Behind a motor's stator, the 18 ends of nine coils have to be joined into three phases and a star point, and brought to one socket, at up to 3.4 A. The ends are 0.5 mm pins, in pairs 13.8 mm out from the axis and 1.45 mm to either side of each tooth's line; the teeth are at 35° and every 40° on. Nine 1.6 mm posts between the pins carry the part. The socket has three 0.7 mm pins, 4 mm apart in a row across the radius, centred at radius 17.6 mm and 45°. An upright sensor holder, 4.5 × 11.1 mm with its long side across the radius, passes at radius 17.6 mm and 135°, and its 14 mm wide foot must be held down. A 22 mm bearing passes through the middle at assembly, and the housing leaves 43 mm outside. Yearly number: 8,000.

Eighteen joints by hand-laid wire would invite mistakes, so a circuit board makes the links and one soldering step joins them all. It is FR4, 1.6 mm thick.

The ring is 41 mm outside, 1 mm clear of the housing all round. Its 23 mm bore lets the 22 mm bearing through with 0.5 mm to spare on each side. Pin holes are 0.8 mm for the 0.5 mm pins, since eighteen of them must enter together; the socket's holes are 1.0 mm for 0.7 mm pins.

At 135° a notch, 11.4 mm wide and open to the outside, fits round the sensor holder with 0.15 mm of play. It is narrower than the 14 mm foot, so the ring's edges hold that down without a screw. Behind the notch 3.7 mm of board remains.

CAD program (CadQuery, mm):

```python
"""Connection ring."""

import math

import cadquery as cq

WINDOW_R = 17.6
PHASE_TURN = 45
SENSOR_TURN = 135
SLOTS, FIRST_TOOTH = 9, 35
SLOT_PITCH = 360 / SLOTS
CHEEK_R = 13.8
PIN_PITCH = 2.9
BOARD_T = 1.6
RING_D, RING_BORE, PIN_HOLE, PHASE_HOLE, RING_PLAY = 41, 23, 0.8, 1, 0.15
HOLDER = (4.5, 11.1)
HOLDER_CORNER = 1
PHASE_PLUG = (3, 4, 10.4, 9.5)


def turned(at, degrees):
    x, y = at
    c, s = math.cos(math.radians(degrees)), math.sin(math.radians(degrees))
    return x * c - y * s, x * s + y * c


def tooth_turn(number):
    return FIRST_TOOTH + number * SLOT_PITCH


def pin_at(tooth, side):
    """The terminal pin of a coil's start (1) or finish (-1)."""
    return turned((CHEEK_R, side * PIN_PITCH / 2), tooth_turn(tooth))


PINS = [pin_at(tooth, side) for tooth in range(SLOTS) for side in (1, -1)]


def ways_of(plug):
    """Where a plug's ways lie along it."""
    ways, pitch, _, _ = plug
    return [(way - (ways - 1) / 2) * pitch for way in range(ways)]


PHASE_PINS = [turned((WINDOW_R, along), PHASE_TURN) for along in ways_of(PHASE_PLUG)]  # U, V, W


def holder_notch():
    """The notch in the connection ring that the thermostat's holder stands in."""
    floor, half = WINDOW_R - HOLDER[0] / 2 - RING_PLAY, HOLDER[1] / 2 + RING_PLAY
    return (
        cq.Workplane("XY")
        .box(RING_D / 2, 2 * half, BOARD_T, centered=(False, True, False))
        .edges("|Z and <X")
        .fillet(HOLDER_CORNER)
        .translate((floor, 0, 0))
        .rotate((0, 0, 0), (0, 0, 1), SENSOR_TURN)
    )


ring = (
    cq.Workplane("XY")
    .circle(RING_D / 2)
    .circle(RING_BORE / 2)
    .pushPoints(PINS)
    .circle(PIN_HOLE / 2)
    .pushPoints(PHASE_PINS)
    .circle(PHASE_HOLE / 2)
    .extrude(BOARD_T)
    .cut(holder_notch())
)

result = ring
```
